Please design the piece that closes each open end of a welded steel base box. The box carries a heavy printing arm and is moved by forklift.

Take the floor and the box's middle as datum. The box is 2,250 mm wide and 380 high outside. Its top, floor strips and outer walls all end against your piece. Two inner walls stand 715 mm either side of the middle. Between them runs the fork tunnel, open from the floor to 125 mm, and the forks must enter through your piece.

Base and arm together weigh 3,360 kg. In the worst case the two end pieces alone rest on the forks, whose centres are 1,000 mm apart, with the weight in the middle. The hall is dusty and sometimes wet. We need 600 a year.

The plate has to close the box, let the forks in and act as a beam when they lift. It is laser cut from 8 mm mild steel S235, which welds readily to the box, and is painted with it.

The outline is 2,250 × 380 mm. A notch 1,430 mm wide and 125 high continues the tunnel, so no edge stands in the forks' way. Above it, 255 mm of plate remains.

Each plate carries half of 33 kN. With forks 1,000 mm apart, the moment is 16.5 × 1.0 / 4 = 4.1 kN m. The section modulus is 8 × 255² / 6 = 86,700 mm³, so the plate alone sees about 48 MPa. The welded top shares the load and keeps the thin plate upright.

The part in FreeCAD (millimetres):

```python
"""Plinth side, drawn lying flat: x runs across the box from its middle, y up from the floor and z through the plate."""

import FreeCAD as App
import Part
from FreeCAD import Vector

PLINTH_Y = 2250
PLINTH_H = 380
TUNNEL_W, TUNNEL_H = 1430, 125
PLINTH_T = 8

plate = Part.makeBox(PLINTH_Y, PLINTH_H, PLINTH_T, Vector(-PLINTH_Y / 2, 0, 0))
tunnel = Part.makeBox(TUNNEL_W, TUNNEL_H, PLINTH_T, Vector(-TUNNEL_W / 2, 0, 0))

result = plate.cut(tunnel)
Part.show(result)
```
